This piece closes the underside of a prosthetic foot's frame and carries the heel.

Datum: the frame's flat underside, with x measured from the ankle axis, positive to the heel. There are four M4 tapped holes at x = -94 and -74, 24.5 mm each side of centre. The frame's two rear feet, 23 to 28 mm off centre, rest on the piece from x = 13 to 30. Between holes and feet the frame stands clear. Ahead of x = -103 it steps down 4 mm.

The heel pushes up with 2240 N at x = 60 in the proof test. A rubber block on top, centred at x = -84 and 25 mm wide, pushes down with 2.7 kN at heel strike. A moving clamp comes within 2 mm of the top face near x = 54. A foam cushion 6 mm thick is glued underneath from x = 24 to 70, up to 40 mm wide, and passes on the heel's push. The soft cover below needs smooth ground, an oblong opening for its 53.4 x 23.4 mm key centred at x = -37, and an edge at x = 72 to hook on. 300 a year.

Everything this piece touches is flat, so it is a flat plate: 7075-T6, 6 mm thick, laser cut, with the holes drilled and countersunk in a jig. The M4 heads sink flush, clear of the cover.

The heel load tips the plate about the rear feet, and the screws hold the front. The rear pair pulls 2240 x 30 / 104 = 650 N. The weakest section is beside the key's slot, where two strips of 10 mm remain: 650 N x 52 mm = 34 N m on 120 mm3, about 280 MPa. That is below yield, but the cut edges still have to prove their fatigue life. A thinner plate would also bend further into the 2 mm under the moving clamp.

At heel strike the rubber block, midway between the two pairs of screws, adds 1350 N to each. With the heel load the rear pair then holds 650 + 1350 = 2000 N, or 1000 N a screw: 114 MPa on an M4's 8.78 mm2, which it bears easily. The block also bends the plate's 33 mm long front across its width: 1350 N x 18.25 mm = 24.6 N m on 198 mm3, about 124 MPa, less than beside the slot.

The slot is 54 x 24 mm with round ends, which leaves the key 0.3 mm all round. The outline is 60 mm wide at the screws, 54 mm over the rear feet, and narrows to a rounded heel.

The part in CadQuery (millimetres):

```python
"""Sole plate."""

import cadquery as cq

CLEARANCE = {4: 4.5, 5: 5.5, 6: 6.6, 10: 11}
SUNK_HEAD = 2.24  # ISO 10642: head over thread diameter
SOLE_Z = -74.5
SOLE_T, SOLE_HEEL, SOLE_TOE = 6, 72, -101
SOLE_OUTLINE = [(SOLE_HEEL, 10, 6), (58, 21, 20), (40, 27, 20), (12, 27, 40), (-20, 22, 40), (-58, 22, 10), (-68, 30, 6), (SOLE_TOE, 30, 6)]
SOLE_SLOT = (-64, -10, 24)
SOLE_SCREW = 4
SOLE_SCREW_X = (-94, -74)
SOLE_SCREW_Y = 24.5


def mirrored(half):
    """An outline that is the same on both sides of the foot."""
    return [(x, y) for x, y, _ in half] + [(x, -y) for x, y, _ in half[::-1]]


SOLE_SCREWS = [(x, side * SOLE_SCREW_Y) for x in SOLE_SCREW_X for side in (-1, 1)]


def make_sole_plate():
    """Carries the rubber block at its front and the heel at its back.

    The origin is on the ankle axis, so the top face, which meets the frame's underside, is at z = -74.5.
    """
    plate = (
        cq.Workplane("XY", origin=(0, 0, SOLE_Z))
        .polyline(mirrored(SOLE_OUTLINE))
        .close()
        .extrude(-SOLE_T)
    )
    for x, _, radius in SOLE_OUTLINE:
        plate = plate.edges("|Z").filter(lambda e: abs(e.Center().x - x) < 0.01).fillet(radius)

    start, end, width = SOLE_SLOT
    plate = (
        plate.faces(">Z")
        .workplane(origin=((start + end) / 2, 0, SOLE_Z))
        .slot2D(end - start, width)
        .cutThruAll()
    )

    # countersunk from the underside
    underside = cq.Plane(origin=(0, 0, SOLE_Z - SOLE_T), xDir=(1, 0, 0), normal=(0, 0, -1))
    return (
        plate.copyWorkplane(cq.Workplane(underside))
        .pushPoints(SOLE_SCREWS)
        .cskHole(CLEARANCE[SOLE_SCREW], SUNK_HEAD * SOLE_SCREW, 90)
    )


result = make_sole_plate()
```
